A pool-floor robot rolls on two free side wheels, 100,000 a year, in chlorinated water. Measure outward from the wheel's inner plane. The wheel turns on a fixed plastic pin that tapers from 12.2 mm diameter at 25.3 mm to 11.76 mm at 2.2 mm; a 17 mm flange at 25.3 mm retains the wheel, and a fixed shoulder of 8 mm radius at 2 mm takes inward thrust. It carries a soft tyre, 82 mm in diameter, which fills the space from 32 mm radius outward between 0 and 31.1 mm and must never come off. A cap closes the hub flush at 31.5 mm: its ring is 29.4 mm across, stands at 25 mm, and has a 30.6 mm bead from 26.7 to 27.45 mm. Expect 64 rpm, and 50 N when the wet robot stands on one wheel.

Polypropylene suits a water-lubricated bore and takes a TPE tyre as a second shot, so the wheel is injection moulded.

The bore tapers by the same 0.55° as the pin, so the play stays 0.3 mm along its length. The hub runs from 2.4 to 25 mm, which leaves 0.7 mm of end float. At 50 N the bearing pressure is only 50 / (12 × 22.6) = 0.18 MPa.

A disc, 2.4 mm thick at its edge, closes the outer face and ends at 32 mm radius. The rim is a separate ring between 34.3 and 36.3 mm, held by six 2 mm ribs. The tyre material flows through the gap and round the ring, which locks it in place even if the bond fails.

Three barbs overlap the cap's bead by 0.5 mm. The cap's ring can bend between them as it snaps in. A window in the recess floor under each barb lets the mould core form its underside, so no slide is needed.

CAD program (CadQuery, mm):

```python
"""Wheel."""

import math
import cadquery as cq

DRAFT, RIB_DRAFT = 1.0, 0.6
WALL = 2.4
WHEEL_W = 31.5
TYRE_IN_R = 32
HUB_COVER_R = 15
WHEEL_RIBS = 6
WHEEL_PIN_D = 12
RECESS_FLOOR = 25
HUB_COVER_BEAD, RECESS_R, WHEEL_BARBS = RECESS_FLOOR + 2, HUB_COVER_R + 0.4, 3


def tan(degrees):
    return math.tan(math.radians(degrees))


def revolved(*corners, angle=360):
    """Half section through (r, z) corners, revolved about z."""
    return cq.Workplane("XZ").polyline(corners).close().revolve(angle, (0, 0, 0), (0, 1, 0))


def post(diameter, z0, z1, angle=RIB_DRAFT):
    """A round boss or core pin with that diameter at z0."""
    tip = diameter / 2 - abs(z1 - z0) * tan(angle)
    return revolved((0, z0), (diameter / 2, z0), (tip, z1), (0, z1))


def rib(x0, x1, width, z0, z1, angle=RIB_DRAFT):
    """A rib along x, centred on y = 0; it narrows from z0 to z1 by the draft angle."""
    plane = cq.Plane(origin=(0, 0, z0), xDir=(1, 0, 0), normal=(0, 0, z1 - z0))
    return (
        cq.Workplane(plane)
        .center((x0 + x1) / 2, 0)
        .rect(x1 - x0, width)
        .extrude(abs(z1 - z0), taper=angle)
    )


def wheel_pin_bore(by=0):
    return post(WHEEL_PIN_D + 0.5 + by, RECESS_FLOOR + 0.1, 0, 0.55)


def barb_window():
    """The way through the floor of the hub recess by which the core reaches the back of a barb."""
    window = rib(HUB_COVER_R - 2, RECESS_R + 1, 7, RECESS_FLOOR - 3, HUB_COVER_BEAD + 0.55, DRAFT)
    return window.intersect(post(2 * RECESS_R + 0.1, RECESS_FLOOR - 3, WHEEL_W, RIB_DRAFT))


def make_wheel():
    """Origin on the inner side, z outward."""
    face, r = WHEEL_W - 0.4, RECESS_R
    wheel = revolved(
        (0, WHEEL_W),
        (r, WHEEL_W),
        (TYRE_IN_R, face),
        (TYRE_IN_R, face - WALL),
        (r + 2.2, face - WALL),
        (r + 2.1, RECESS_FLOOR - 2.2),
        (8.4, RECESS_FLOOR - 2.2),
        (8.1, 2.4),
        (0, 2.4),
    )
    wheel = wheel.union(revolved((34.3, face), (36.3, face), (36, 2), (34.6, 2)))
    spoke = rib(7, 35.4, 2, face - WALL + 0.1, 4)
    for i in range(WHEEL_RIBS):
        wheel = wheel.union(spoke.rotate((0, 0, 0), (0, 0, 1), i * 360 / WHEEL_RIBS))
    wheel = wheel.cut(post(2 * r, RECESS_FLOOR, WHEEL_W, -RIB_DRAFT))

    # three barbs hold the hub cover, whose ring bends between them
    catch = HUB_COVER_BEAD + 0.55
    barb = revolved(
        (r + 0.3, catch),
        (r + 0.3, catch + 2.4),
        (r - 0.6, catch + 0.5),
        (r - 0.6, catch),
        angle=20,
    ).rotate((0, 0, 0), (0, 0, 1), -10)
    window = barb_window()
    angles = [180 / WHEEL_RIBS + i * 360 / WHEEL_BARBS for i in range(WHEEL_BARBS)]
    for angle in angles:
        wheel = wheel.cut(window.rotate((0, 0, 0), (0, 0, 1), angle))
    for angle in angles:
        wheel = wheel.union(barb.rotate((0, 0, 0), (0, 0, 1), angle))
    return wheel.cut(wheel_pin_bore())


result = make_wheel()
```
